Soft ice freezes on the inside of a stainless cylinder, 102 mm outside diameter. Design the heat exchanger that cools it from outside. Datum: the cylinder's mouth, measured along its axis.
1. It takes up to 1,050 W with R404A boiling at -10 °C, and stands 20 bar at rest.
2. Blades scrape the wall from 63 to 326 mm. Ice outside that zone would stay.
3. A filling neck, 24 mm thick, rises from the top at 326 mm.
4. Tie rods leave a free radius of 80 mm, of which insulation needs 17 mm.
5. Refrigerant arrives by a 3 mm capillary and leaves by a 9.5 mm suction pipe, both on the right side.
6. It must pass over the cylinder from its rear end, before the neck is welded on, and be joined to it for good heat flow.
7. 300 a year.

A jacket would need a pressure-tight double wall. A wound tube holds the refrigerant by itself and needs only a mandrel.

I use copper, 9.5 mm with a 1 mm wall: it conducts well, solders well and matches the suction pipe. At 20 bar its hoop stress is 2 x 9.5 / (2 x 1) = 9.5 MPa.

The coil has 16 turns at 15 mm pitch, so 240 mm of length and 5.6 m of tube. Placed from 70 to 310 mm it stays inside the scraped zone, and the last turn passes the neck on top with about 3 mm to spare. A whole number of turns puts both ends on the same side, where the pipes arrive.

Inside it measures 102.1 mm. That lets it slip over the cylinder and leaves 0.05 mm all round for solder to fill. Outside, its radius is 60.6 mm, within the 63 mm that insulation and tie rods leave.

The model, in build123d:

```python
"""Evaporator. The tube's centreline starts at z = 0, which lies 70 mm behind the cylinder's mouth; z runs to the rear, x to the right and y down."""

import math
from build123d import *

CUT = Mode.SUBTRACT
BARREL_D = 102
COIL_D = 9.5
COIL_PITCH = 15
COIL_TURNS = 16
COPPER_WALL = 1
COIL_R = (BARREL_D + COIL_D) / 2 + 0.05


def wound(d, wall, radius, pitch, turns):
    """Rod or tube on a right-hand helix about z that starts on +x, in tangent arcs of about 60 degrees."""
    count = round(6 * turns)
    share = turns / count
    stations = [Plane(Rot(0, 0, 360 * share * k) * Pos(radius, 0, pitch * share * k)) for k in range(-1, count + 2)]
    arcs = [Edge.make_tangent_arc(a.origin, a.y_dir * 2 * radius * math.tan(math.pi * share) + (0, 0, pitch * share), b.origin) for a, b in zip(stations, stations[1:])]
    spare = d / 2 / arcs[0].length
    path = Wire([arcs[0].trim(1 - spare, 1), *arcs[1:-1], arcs[-1].trim(0, spare)])
    with BuildSketch(Plane(path @ 0, z_dir=path % 0), mode=Mode.PRIVATE) as section:
        Circle(d / 2)
        if wall:
            Circle(d / 2 - wall, mode=CUT)
    sweep(section.sketch, path)
    with Locations(stations[1].location * Pos(0, -d / 2), stations[-2].location * Pos(0, d / 2)):
        Box(1.5 * d, d - 0.2, 1.5 * d, mode=CUT)


with BuildPart() as coil:
    wound(COIL_D, COPPER_WALL, COIL_R, COIL_PITCH, COIL_TURNS)

result = coil.part
```
